- Joins a beam that carries lifting cylinders to the conveyor frame above it, so that both stay in line.
- Measured from the floor: the frame's cross tie has its underside at 265 mm and is 50 mm wide. The beam's top is at 160 mm and is 100 mm wide.
- Tie and beam cross at right angles, and the beam's end is flush with the tie's outer side.
- In use, feet under the cylinders take the load to the floor. If these are not yet set, each of two such joints must hold half of 13.1 kN, pulling down.
- 24 a year, in a dry hall.

Where tie and beam cross, they share an area of 50 x 100 mm. A 50 x 100 x 3 tube stood on end fills it exactly, so the weld can run round all four sides at both ends.

The length is the gap between the two: 265 - 160 = 105 mm. With the feet not set, the tube is pulled with 6.6 kN over a section of 841 mm², which is 8 MPa. Strength is no issue in S235. What counts is that a closed section keeps the beam from swinging either way, which a single flat strap would not.

It is sawn square from stock, has no holes, and is painted with the frame after welding.

The model, in FreeCAD:

```python
"""Lift hanger. z = 0 is the top of the beam, 160 mm above the floor."""

import FreeCAD as App
import Part
from FreeCAD import Vector

BAR = (50, 100, 3)
PALLET_AXLE_Z = 435
FRAME_DROP = 70
LIFT_BEAM_Z = 110


def rounded_bar(w, h, radius, length):
    bar = Part.makeBox(w, h, length, Vector(-w / 2, -h / 2, 0))
    upright = [e for e in bar.Edges if e.BoundBox.ZLength > length / 2]
    return bar.makeFillet(radius, upright)


def hollow(section, length):
    w, h, wall = section
    outer = rounded_bar(w, h, 2 * wall, length)
    inner = rounded_bar(w - 2 * wall, h - 2 * wall, wall, length)
    return outer.cut(inner)


section = BAR
length = PALLET_AXLE_Z - FRAME_DROP - BAR[1] - LIFT_BEAM_Z - BAR[0]

result = hollow(section, length)
Part.show(result)
```
